A pool cleaner's tub must let its water out when it is lifted from the pool, yet draw none in there while the pump runs with up to 0.05 bar of suction. This part closes one drain from outside. Measured from the middle of the opening's lower edge, the opening is 60 mm wide and 22 mm high, split by upright bars into five slots 9.6 mm wide, with a flat rim 2.4 mm wide. Two collars, 4.4 mm in diameter and 1.2 mm high, stand 31 mm up and 20 mm to either side, and take small screws with 7 mm washers. It lives in chlorinated water and sun; 40,000 are needed a year.

The water itself should work this valve, so I make it a plain flap that bends below its screws. EPDM stands chlorine and sun, and a flat shape can be die cut from sheet.

The sheet is 1.5 mm thick. The washers stop on the 1.2 mm collars and pinch the rubber by 0.3 mm, so it is held but not crushed, however hard the screws are driven. Over a 9.6 mm slot, 0.05 bar bows rubber of this thickness by about 0.5 mm, so it isn't sucked through.

The flap is 68 by 41 mm. It laps the opening by 4 mm at the sides and below, which covers the whole 2.4 mm rim even if it hangs slightly askew. The 4.6 mm holes slip over the collars, and 6 mm from their centres to the top edge keeps them from tearing out. The corners have a radius of 3 mm.

The part in CadQuery (millimetres):

```python
"""Drain flap. The middle of the opening's lower edge is at x = 0, y = 24; y points up."""

import cadquery as cq

DRAIN_W = 60
DRAIN_Z0 = 24
DRAIN_SCREWS = [(-20, 55), (20, 55)]
DRAIN_FLAP_T = 1.5
FLAP_HOLE = 4.6

width = DRAIN_W + 8
bottom = DRAIN_Z0 - 4
top = DRAIN_SCREWS[0][1] + 6

result = (
    cq.Workplane("XY")
    .center(0, (bottom + top) / 2)
    .rect(width, top - bottom)
    .extrude(DRAIN_FLAP_T)
    .edges("|Z")
    .fillet(3)
    .cut(cq.Workplane("XY").pushPoints(DRAIN_SCREWS).circle(FLAP_HOLE / 2).extrude(DRAIN_FLAP_T))
)
```
